- Shields the cables that run through a robot joint's motor, and carries the ring of its output encoder. It turns with the slow output.
- Datum: the joint's axis; z = 0 on the shoulder of the ring that holds the tube.
- Holding ring: bore 20.48 mm from z = 0 to 5. Press fit.
- A rubber V-ring sits on the tube from z = 5 to about 10.
- From z = 10.5 to 85 a hollow shaft with a 21.5 mm bore turns round it at up to 1,500 rpm and must never touch.
- Encoder ring: 4 g, bore 20.48 mm, pressed on from z = 86 to 87.5, and drawn off for service.
- An 18 mm bundle space must stay free inside.
- Grease at the front end, dry beyond it.
- Needed: 120 a year.

Between an 18 mm bundle and a 21.5 mm spinning bore there are 1.75 mm a side for wall and air. The tube takes 1.13 mm as wall and leaves 0.5 mm to the shaft. Its bore is 18.2 mm.

Stainless 304 tube comes close to this size, so the part is sawn from 20.637 x 1.2 mm stock instead of being bored from bar. It is 87.5 mm long. Stock tube isn't round or exact enough for a press fit of 0.02 mm, so the outside is ground to 20.5 mm over its whole length. The same pass gives the V-ring a smooth seat. Stainless steel needs no coating, which would upset both fits.

The tube is held over only 5 mm and reaches 82.5 mm beyond. To touch the shaft it would have to lean by 0.5 mm in 85, or 0.03 mm over the seat. The press fit and the shoulder don't allow that. There is no step or groove: the encoder ring's own lip stops it at the end.

The model, in CadQuery:

```python
"""Large cable tube. Turns with the output: it keeps the cables off the rotor and carries the absolute encoder's ring. It is ground outside, and pressed to the clamp ring's shoulder.
Here z runs from the joint's output face, so that shoulder, the brief's z = 0, lies at z = 30."""

import cadquery as cq

HUB_FLANGE = 9.5
CUP_BOSS = 3.5
SEAL_WIDTH = 4
BRAKE_WIDTH = 12
MAGNET_OVERHANG = 2
POST_SHORT = 6


class Drive:
    """The sizes of one joint drive, and the levels along its axis that follow from them."""

    def __init__(self, roller, cup, spline_w, tube, tube_d, ball, stack):
        self.tube = tube
        self.tube_d = tube_d
        self.z_roller = HUB_FLANGE + roller[2]
        self.z_cup = self.z_roller + 3
        self.z_spline = self.z_cup + cup
        self.z_motor = self.z_spline + spline_w
        self.z_front = self.z_motor + SEAL_WIDTH + 1.5
        self.z_rotor = self.z_front + ball[2] + 2.5
        self.z_stack = self.z_rotor + MAGNET_OVERHANG
        self.z_rear = self.z_stack + stack + MAGNET_OVERHANG + 1.5
        self.z_brake = self.z_rear + ball[2] + 3
        self.z_rings = self.z_brake + BRAKE_WIDTH
        self.z_reader = self.z_rings + POST_SHORT
        self.z_clamp = self.z_cup + CUP_BOSS
        self.z_tube = self.z_clamp + 1


LARGE = Drive(roller=(60, 90, 13), cup=22, spline_w=10,
              tube=(20.637, 1.2), tube_d=20.5, ball=(25, 37, 7), stack=13)
s = LARGE

tube = (
    cq.Workplane("XY")
    .workplane(offset=s.z_tube)
    .circle(s.tube_d / 2)
    .circle(s.tube[0] / 2 - s.tube[1])
    .extrude(s.z_reader - 1.5 - s.z_tube)
)

result = tube
```
